The release lever of our locking pliers rocks through about 22 degrees on a small pin in the moving handle. The handle's walls are 1.8 mm thick and 10 mm apart over the outside, with 4 mm holes. The lever is a light sheet channel, 6.2 mm wide, with 4 mm holes of its own, and has only 0.1 mm a side between the walls. It must not bind after assembly.

When a finger presses with 100 N, the pin carries about 480 N. The handle is gripped in the bare hand, so the ends should be low and smooth. The pin is fitted at a press and never removed. Quantity: 200,000 a year, for damp use.

With 0.1 mm a side, binding is the risk: a solid rivet set with full force could push the walls in on the lever. So this one is semi-tubular. Its hollow end, with a 2.6 mm bore, rolls over with a light stroke.

The hollow stops inside the thickness of the wall, so the shank is solid where the lever turns and where the load crosses over. There it is 3.8 mm thick, 0.2 mm less than the holes. Shear is only 240 / 11.3 = 21 MPa, so soft C10C steel is enough, and it rolls over without cracking.

It is cold headed and nickel plated. The head and the rolled end are both 6.5 mm across and 1.2 mm high with rounded rims, which keeps them low under the hand.

CAD program (CadQuery, mm):

```python
"""Lever rivet. Semi-tubular: a flat head below, the hollow end rolled over above."""

import cadquery as cq

SHEET = 1.8  # both handles
WEB = 6  # the moving jaw and the link's boss, which turn in the channels
CHANNEL = WEB + 0.4  # between the cheeks of either handle
WIDTH = CHANNEL + 2 * SHEET
SMALL_HOLE = 4
PLAY = 0.2
SMALL_HEAD_D, SMALL_HEAD_H, SMALL_BORE = 6.5, 1.2, 2.6

shank, head, bore, grip = (SMALL_HOLE - PLAY) / 2, SMALL_HEAD_D / 2, SMALL_BORE / 2, WIDTH / 2
top = grip + SMALL_HEAD_H

result = (
    cq.Workplane("XZ")
    .moveTo(0, -top)
    .lineTo(head - 0.8, -top)
    .tangentArcPoint((head, -top + 0.8), relative=False)
    .lineTo(head, -grip)
    .lineTo(shank, -grip)
    .lineTo(shank, grip)
    .lineTo(head, grip)
    .lineTo(head, top - 0.8)
    .tangentArcPoint((head - 0.8, top), relative=False)
    .lineTo(bore + 1, top)
    .tangentArcPoint((bore, top - 1), relative=False)
    .lineTo(bore, top - 2)
    .lineTo(0, top - 2.6)
    .close()
    .revolve(360, (0, 0, 0), (0, 1, 0))
)
```
